Behind the smoked visor of a toy robot, one circuit board carries the coloured lamps of both eyes and the infrared receiver for the remote, and this part keeps their light apart. From the point midway between the eyes on the board's front face, the lamps sit 11.7 mm to each side and the receiver 8 mm below, where 10 by 5.5 mm must stay free for it; the board is 1.2 mm thick, with 2 mm holes 17.5 mm to each side and 7.8 mm up, and the visor is at least 17 mm in front. Each eye should show as an even round spot more than 10 mm across, and the receiver should see only through the visor; 100,000 are needed a year.

Two round tubes and a rectangular hood do the job. The tubes are 15 mm across at the foot and 14 mm long, which brings the eyes' spots close to the visor and leaves room for a thin diffusing film. Their 1.2 mm walls leave bores of 12.6 mm at the board.

The hood is 9 mm high round a free space of 10.4 by 5.8 mm, so light from the lamps can't reach the receiver from the side. Its upper corners run into both tubes. That, with a low bar between the tubes, makes everything one stiff piece.

Two lugs carry 1.9 mm pegs for the board's holes, which set the tubes over the lamps. The material is black ABS, since a pale wall would glow and let infrared through. Tubes and hood taper toward the visor and open along one line, so a simple injection mould parted at the foot is enough.

The model, in CadQuery:

```python
"""Eye baffle. Two black tubes that keep each eye's light to itself, and a hood that lets the receiver see only through the visor."""

import math
import cadquery as cq

THIN_WALL = 1.2  # of the tubes
DRAFT = 1
BOARD_T = 1.2
EYE_X, EYE_Z = 11.7, 175.2
EYE_TUBE_D = 15
EYE_TUBE_L = 14
EYE_RECEIVER_Z = -8  # from the eyes
BAFFLE_PEG_X, BAFFLE_PEG_Z = 17.5, 183


def slope(degrees):
    return math.tan(math.radians(degrees))


def peg(start, way, d, length, draft=DRAFT):
    """A post or core pin, d across at its start, that narrows along its way."""
    return cq.Solid.makeCone(d / 2, d / 2 - length * slope(draft), length, cq.Vector(*start), cq.Vector(*way))


def pair(*shapes):
    """Features of the left side, and their twins on the right."""
    side = cq.Workplane(obj=shapes[0])
    for shape in shapes[1:]:
        side = side.union(shape)
    return side.mirror("YZ", union=True)


def receiver_hood(wall):
    return (
        cq.Workplane("XY", origin=(0, EYE_RECEIVER_Z, 0))
        .rect(2 * (5.2 + wall), 2 * (2.9 + wall))
        .extrude(9, taper=DRAFT)
    )


UP, DOWN = (0, 0, 1), (0, 0, -1)
PEG_Y = BAFFLE_PEG_Z - EYE_Z

posts = pair(
    peg((EYE_X, 0, 0), UP, EYE_TUBE_D, EYE_TUBE_L),
    peg((BAFFLE_PEG_X, PEG_Y, 0), UP, 4, 3),
    peg((BAFFLE_PEG_X - 1.2, PEG_Y - 1.6, 0), UP, 2.6, 3),
    peg((BAFFLE_PEG_X, PEG_Y, 0), DOWN, 1.9, BOARD_T, 2),
)
bores = pair(peg((EYE_X, 0, 0), UP, EYE_TUBE_D - 2 * THIN_WALL, EYE_TUBE_L))

result = (
    cq.Workplane("XY")
    .rect(2 * EYE_X, 1.2)
    .extrude(4, taper=DRAFT)
    .union(receiver_hood(1.1))
    .union(posts)
    .cut(bores)
    .cut(receiver_hood(0))
)
```
